A chuck's draw screw must turn freely yet pull its plunger with 82 kN. This nut closes the plunger's hollow stem behind the screw's head.
- Stem: 60 mm outside, internal thread M48 x 1.5, 26 mm deep from its end face, then a 49 mm relief 4 mm wide.
- Screw: 29.9 mm shank, 44 mm head with its edges chamfered 0.5 mm and a 0.8 mm fillet under it. The head's seat is 26 mm inside the stem's end face.
- Detent: a bought M6 x 14 ball plunger, to point radially at the shank 7 mm behind the stem's end face. It must not stick out.
- An M5 screw with a brass tip presses on the thread 15 mm inside the stem.
- Everything passes a 70 mm spindle bore.
- Assembled with a spanner; 300 a year.

I turn the nut from 42CrMo4, temper it and blacken it. Its sleeve reaches 26 mm into the stem, and its end is the screw's seat. Between the chamfered bore and the head's edge about 640 mm² bears, so 82 kN gives 128 MPa.

A 4 mm relief, 45.5 mm across, lets the thread finish cleanly and the flange sit flat on the stem. That leaves 22 mm of M48 x 1.5.

The flange matches the stem's 60 mm and has flats 55 mm apart for the spanner. It is 14 mm thick, so the M6 detent hole in its middle keeps 4 mm of metal on each side. From the 30.2 mm bore to the rim there is 14.9 mm, enough to sink the 14 mm ball plunger. The bore gives the shank 0.3 mm of clearance.

CAD program (CadQuery, mm):

```python
"""Sleeve nut. Origin: the face of the flange that seats on the stem."""

import cadquery as cq

EDGE = 1
STEM_D = 60
NUT_M = 48
NUT_L = 26
FLANGE_T = 14
FLANGE_AF = 55
UNDERCUT_W = 4
UNDERCUT_D = 45.5
DRAW_M = 30
NUT_BORE = DRAW_M + 0.2
DETENT_M = 6

nut = (
    cq.Workplane("XY")
    .circle(STEM_D / 2)
    .extrude(-FLANGE_T)
    .faces(">Z")
    .workplane()
    .circle(UNDERCUT_D / 2)
    .extrude(UNDERCUT_W)
    .faces(">Z")
    .workplane()
    .circle(NUT_M / 2)
    .extrude(NUT_L - UNDERCUT_W)
    .faces(">Z")
    .workplane()
    .hole(NUT_BORE)
    .faces("<Z or >Z")
    .edges()
    .chamfer(EDGE)
)
nut = nut.intersect(cq.Workplane("XY").box(STEM_D + 1, FLANGE_AF, 2 * NUT_L))  # spanner flats

detent = (
    cq.Workplane("YZ", origin=(0, 0, -FLANGE_T / 2))
    .circle(DETENT_M / 2)
    .extrude(STEM_D)
)

result = nut.cut(detent)
```
